Three separate wires, each 1.5 mm over the insulation, leave a hose-proof servo through the end wall of its bottom cover. Design the piece that seals them there and takes tugs on the lead.

The wall is 1.5 mm thick. Its notch is 6 mm wide, with its floor at 2.1 mm above the servo's underside, and is open at the top until the metal case closes it at 5.4 mm. Behind the wall the notch widens to 7.6 mm, with free height there up to 9 mm. The case's 0.8 mm seal cord crosses over the piece within the wall, starting 0.5 mm in from the outer face, and needs a bed at 4.8 mm. The wires pass the wall at 3.5 mm and then turn upwards outside. They are threaded before the cover is closed. Temperatures run from -20 to 60 °C. Quantity: 20,000 a year.

Sealing round three wires and against a notch takes a soft piece that stays elastic in the cold, so I use moulded silicone. The mould parts down the middle, and pins form the holes.

Each wire has its own round hole. One flat slot would leave gaps between the wires. The holes are 1.3 mm, 13 % under the wire, and that squeeze both seals and grips. At 1.8 mm pitch, 0.5 mm of rubber remains between them.

The neck is 6.3 mm wide and stands 0.15 mm over the notch at top and bottom, so closing the case compresses it all round. Its top steps down to 4.8 mm as a bed for the seal cord.

A 7 mm flange outside and a 7.3 mm keeper inside trap it on the wall; neither passes the 6 mm notch. Outside, the holes rise at 14 degrees through a tapered nose 4.3 mm long, which starts the wires' upward bend gently.

The model, in build123d:

```python
"""Grommet, in its place in the servo: x = 0 is the middle of the case's length, z = 0 its underside, and the wires leave towards -x."""

import math
from build123d import *

CASE_L = 40.5
LOWER_SEAM = 5.4
END_X = 10  # from the case's middle; REBATE_HALF, LEDGE_HALF and WELL_HALF count outwards from here
REBATE_HALF = 9.75
REBATE_H = 0.6  # squeezes the cord by a quarter
LEDGE_HALF = 8.75
WELL_HALF = 7.8
NOTCH_W, NOTCH_Z, KEEPER_W = 6, 2.1, 7.6
LEAD_Z = 3.5  # in the wall
GRIP_D, GRIP_PITCH = 1.3, 1.8  # the cores are parted, and each has a round hole 13 % under its size, which seals it and takes its pull
NECK_SQUEEZE = 0.15  # a side, in the notch
NOSE_RISE = 14  # degrees
NOSE_L = 4.3
NOSE_ROOT, NOSE_TIP = (6.2, 3.8), (5.8, 2.7)  # wide, high
NOSE_ROOT_Z = 4.2
FLANGE_T, FLANGE_W, FLANGE_Z = 0.8, 7, (1.8, 6.5)
KEEPER_TOP = 6.2


def across(x, z):
    return Plane((x, 0, z), x_dir=(0, 1, 0), z_dir=(1, 0, 0))


FLANGE_X = -CASE_L / 2 - FLANGE_T
NOSE_X, NOSE_Z = FLANGE_X - NOSE_L, LEAD_Z + NOSE_L * math.tan(math.radians(NOSE_RISE))


def core_hole(k, *stations):
    """The hole of one core, through (x, z) stations."""
    circles = [across(x, z) * Face(Wire.make_circle(GRIP_D / 2).moved(Pos(k * GRIP_PITCH, 0))) for x, z in stations]
    return Solid.make_loft([circle.outer_wire() for circle in circles], ruled=True)


wall, keeper, inside = -CASE_L / 2, -END_X - LEDGE_HALF, -END_X - WELL_HALF
with BuildPart() as grommet:
    for plane, size in ((across(FLANGE_X, NOSE_ROOT_Z), NOSE_ROOT), (across(NOSE_X, NOSE_Z), NOSE_TIP)):
        with BuildSketch(plane):
            RectangleRounded(*size, 0.7)
    loft()
    with BuildSketch(Plane.YZ.offset(FLANGE_X)):
        with Locations((0, sum(FLANGE_Z) / 2)):
            RectangleRounded(FLANGE_W, FLANGE_Z[1] - FLANGE_Z[0], 0.4)
    extrude(amount=FLANGE_T)
    # neck in the notch, with a bed for the case seal, and the keeper behind the wall
    with BuildSketch(Plane.XZ):
        low, bed, high = NOTCH_Z - NECK_SQUEEZE, LOWER_SEAM - REBATE_H, LOWER_SEAM + NECK_SQUEEZE
        Polygon((wall, low), (keeper, low), (keeper, bed), (-END_X - REBATE_HALF, bed), (-END_X - REBATE_HALF, high), (wall, high), align=None)
    extrude(amount=NOTCH_W / 2 + NECK_SQUEEZE, both=True)
    with Locations((keeper, 0, NOTCH_Z)):
        Box(inside - keeper, KEEPER_W - 0.3, KEEPER_TOP - NOTCH_Z, align=(Align.MIN, Align.CENTER, Align.MIN))
    for k in (-1, 0, 1):
        add(core_hole(k, (inside, LEAD_Z), (FLANGE_X, LEAD_Z), (NOSE_X, NOSE_Z)), mode=Mode.SUBTRACT)

result = grommet.part
```
